Along the side of an 80 x 60 mm aluminium boom, 3,250 mm long, a 60 mm wide cable chain rolls out and back, and its lower run needs something to lie on. Measured from the boom's mid-length and lower edge: the chain's fixed end bracket is centred at 15 mm, with two M4 holes 36 mm apart across the chain; the run reaches at most 1,553 mm; its underside is 5 mm above the edge and its centreline 44 mm out from the boom's side. The boom's side wall is 5 mm thick. Another bracket occupies the side beyond -200 mm. Chain and hoses weigh about 4 kg, the boom moves at 0.2 m/s, and 60 a year are needed.

A long, light support with one face to bolt and one to carry is an angle. This one is extruded 6063-T6, 80 x 30 mm and 4 mm thick, sawn to 1,645 mm. It starts 20 mm before mid-length, behind the chain's end bracket, and runs to the boom's end, so the whole straight run is carried.

The 80 mm leg takes the chain from 14 to 74 mm out, with 10 mm free beside the upright leg and 6 mm at the edge. Five M4 screws, 350 mm apart, hold the 30 mm leg to the boom. The chain's 40 N at 44 mm pulls them with about 20 N each.

Two M4 threads in the shelf itself take the end bracket. The sawn ends are broken by 0.3 mm, since hoses and hands pass there.

The part in CadQuery (millimetres):

```python
"""Chain shelf. X runs against the boom's, from the shelf's own middle, 802.5 from the boom's mid-length.
Y runs out from the boom's side, Z up from the shelf's underside, 1 above the boom's lower edge."""

import cadquery as cq

CLEARANCE = {3: 3.4, 4: 4.5, 5: 5.5, 6: 6.6, 8: 9, 10: 11, 12: 13.5, 16: 17.5, 20: 20.5, 22: 22.5}
EDGE_BREAK = 0.3  # dressed by hand on the open cut edges of pieces too large to tumble
TRAVEL = 1250
BASE_TOP = 1100
BLOCK_HEIGHT = 30
SADDLE_BAR = {"type": "rect", "w": 66, "h": 55}
BOOM_Y = 472
BOOM_HALF = 1625
BOOM_WIDTH = 80
BOOM_Z = BASE_TOP + BLOCK_HEIGHT + SADDLE_BAR["h"]
CHAIN_RADIUS = 100
CHAIN_HEIGHT = 44
CHAIN_TAB = 30
CHAIN_FOOT = 1.5
CHAIN_REACH = CHAIN_RADIUS + CHAIN_HEIGHT / 2 + CHAIN_FOOT
SHELF_SECTION, CHAIN_SHELF_X, CHAIN_SHELF_Z = {"type": "angle", "w": 80, "h": 30, "wall": 4}, (-20, BOOM_HALF), BOOM_Z + 1
CHAIN_SHELF_HOLES = range(100, 1600, 350)
UPPER_BEND, UPPER_RUNS = (2803, 388, CHAIN_SHELF_Z + SHELF_SECTION["wall"] + CHAIN_REACH), (1523, 243)
CHAIN_HOLES = (-18, 18)


def stock(section, length):
    """A sawn length along X about the origin; the section's w lies along Y and its h along Z."""
    w, h, wall = section["w"], section["h"], section["wall"]
    return (
        cq.Workplane("YZ", origin=(-length / 2, 0, 0))
        .polyline([(0, 0), (w, 0), (w, wall), (wall, wall), (wall, h), (0, h)])
        .close()
        .extrude(length)
    )


def break_edges(edges):
    """Bench work after sawing."""
    return edges.chamfer(EDGE_BREAK)


def break_ends(piece):
    """Of a sawn length along X."""
    return break_edges(piece.faces("|X").edges())


SHELF_SCREW_Z = 19
UPPER_TAB_X = UPPER_BEND[0] - UPPER_RUNS[0] - CHAIN_TAB / 2
BOOM_FRONT = BOOM_Y - BOOM_WIDTH / 2

middle, wall = sum(CHAIN_SHELF_X) / 2, SHELF_SECTION["wall"]
piece = break_ends(stock(SHELF_SECTION, CHAIN_SHELF_X[1] - CHAIN_SHELF_X[0]))

shelf_holes = (
    cq.Workplane("XZ")
    .pushPoints([(middle - x, BOOM_Z + SHELF_SCREW_Z - CHAIN_SHELF_Z) for x in CHAIN_SHELF_HOLES])
    .circle(CLEARANCE[4] / 2)
    .extrude(-wall)
)
chain_holes = (
    cq.Workplane("XY")
    .pushPoints([(middle + TRAVEL - UPPER_TAB_X, BOOM_FRONT - UPPER_BEND[1] + y) for y in CHAIN_HOLES])
    .circle(4 / 2)
    .extrude(wall)
)

result = piece.cut(shelf_holes).cut(chain_holes)
```
